An oil tank is folded from 3 mm sheet and open at the top. A heavy lid is screwed on, and the tank's edge is too thin for that. This part gives the lid its seat.

- Tank, outside: 540 x 660 mm. Datum: one corner of it.
- Lid: 10 mm plate, on a 2 mm gasket that is squeezed by 0.3 mm. Eight M8 x 20 screws, 18 mm in from the outer edges: at the corners and the middle of each side.
- Units hang from the lid into the oil, the outermost to 485 mm along the short side and 597 along the long one.
- Load: 216 kg of motor and pump on the lid, and 300 N m when the motor starts.
- Oil splashes, but its level stays below.
- Annual quantity: 40.

Three millimetres of sheet hold neither a thread nor a gasket, so the tank gets a flat frame welded on its edge. It is 32 mm wide. That puts the screws 18 mm from the outside and 14 from the inside, with gasket on both sides of them, and leaves an opening that the hanging units clear by 23 mm or more.

Thickness follows from the screws. Of their 20 mm, 10 lie in the lid and 1.7 in the gasket. The other 8.3 just fill an 8 mm frame, one diameter of thread. The motor's weight is only 2.1 kN, and it goes straight down into the tank's walls.

I cut the frame in one piece from S235 plate. Four welded strips would save plate, but their corners would distort the face that has to seal. The inner corners have a 10 mm radius. The threads are drilled and tapped in a jig to suit the lid.

CAD program (CadQuery, mm):

```python
"""Tank rim. The tank's corner from which the brief counts lies at x = 60, y = 240; z = 0 is the rim's underside."""

import cadquery as cq

FRAME_T = 8
TANK_X = (60, 600)
TANK_Y = (240, 900)
TANK_RIM = 32
LID_SCREWS = [(x, y) for x in (78, 330, 582) for y in (258, 570, 882) if (x, y) != (330, 570)]


def field(x0, x1, y0, y1, r, t):
    return (
        cq.Workplane("XY")
        .box(x1 - x0, y1 - y0, t, centered=False)
        .edges("|Z")
        .fillet(r)
        .translate((x0, y0, 0))
    )


t = FRAME_T
d = 8

opening = field(TANK_X[0] + TANK_RIM, TANK_X[1] - TANK_RIM, TANK_Y[0] + TANK_RIM, TANK_Y[1] - TANK_RIM, 10, t)
screw_holes = cq.Workplane("XY").pushPoints(LID_SCREWS).circle(d / 2).extrude(t)

result = field(*TANK_X, *TANK_Y, 3, t).cut(opening).cut(screw_holes)
```
